Background: behind the knives of a slope mower, a steel wall crosses the deck. It ends well above the ground, and this part closes most of the gap below it.

- Datum: a row of eleven M6 screws at 54 mm pitch, 52 mm above the ground with the deck lowered.
- The wall's lower edge is 12 mm below the screws. The part lies on the wall's rear face.
- A steel strip, 24 mm high and 574 mm long, clamps it, centred on the screws.
- The deck's side skirts are 578 mm apart and end 16 mm above the ground.
- The knives' tips pass about 110 mm in front, 20 mm above the ground, at 86 m/s, and throw stones at it.
- Clippings have to get out underneath and behind.
- Wet, abrasive, outdoors. 600 a year.

A stone thrown from the knives should meet a closed surface, while a heap of clippings should be able to push its way out. Rubber does both, and I leave it unslit, because a slit would open exactly where a stone strikes.

The sheet is 5 mm EPDM, 574 mm wide, which leaves 2 mm to each skirt. It reaches 36 mm below the screws, to 16 mm above the ground: level with the skirts and 4 mm below the knives' plane. Only the lowest 24 mm hangs free under the wall, so it is short and fairly stiff, yet swings rearward under steady pressure. The upper 24 mm lies under the clamping strip.

Outline and eleven 6.6 mm holes are die cut together. Whether 5 mm stops every stone is to be tested.

CAD program (CadQuery, mm):

```python
"""Curtain, about the middle of its row of screws on the wall's rear face, with X downward and Z rearward."""

import cadquery as cq

CLEAR = {3: 3.4, 4: 4.5, 5: 5.5, 6: 6.6, 8: 9, 10: 11}  # clearance holes
DECK_HALF = 289
SKIRT_Z = 16
FLAP_SCREWS = 11
FLAP_PITCH = 54
CLAMP_W = 24
CLAMP_L = 2 * DECK_HALF - 4
BAFFLE_LOW = 40
CURTAIN_T = 5
CURTAIN_SCREW_Z = BAFFLE_LOW + CLAMP_W / 2  # the round heads face the knives
FLAP_HOLES = [(0, (k - (FLAP_SCREWS - 1) / 2) * FLAP_PITCH) for k in range(FLAP_SCREWS)]

curtain = (
    cq.Workplane("XY")
    .box(CURTAIN_SCREW_Z - SKIRT_Z + CLAMP_W / 2, CLAMP_L, CURTAIN_T, centered=(False, True, False))
    .translate((-CLAMP_W / 2, 0, 0))
    .edges("|Z")
    .fillet(2)
    .faces(">Z")
    .workplane(origin=(0, 0, 0))
    .pushPoints(FLAP_HOLES)
    .hole(CLEAR[6])
)

result = curtain
```
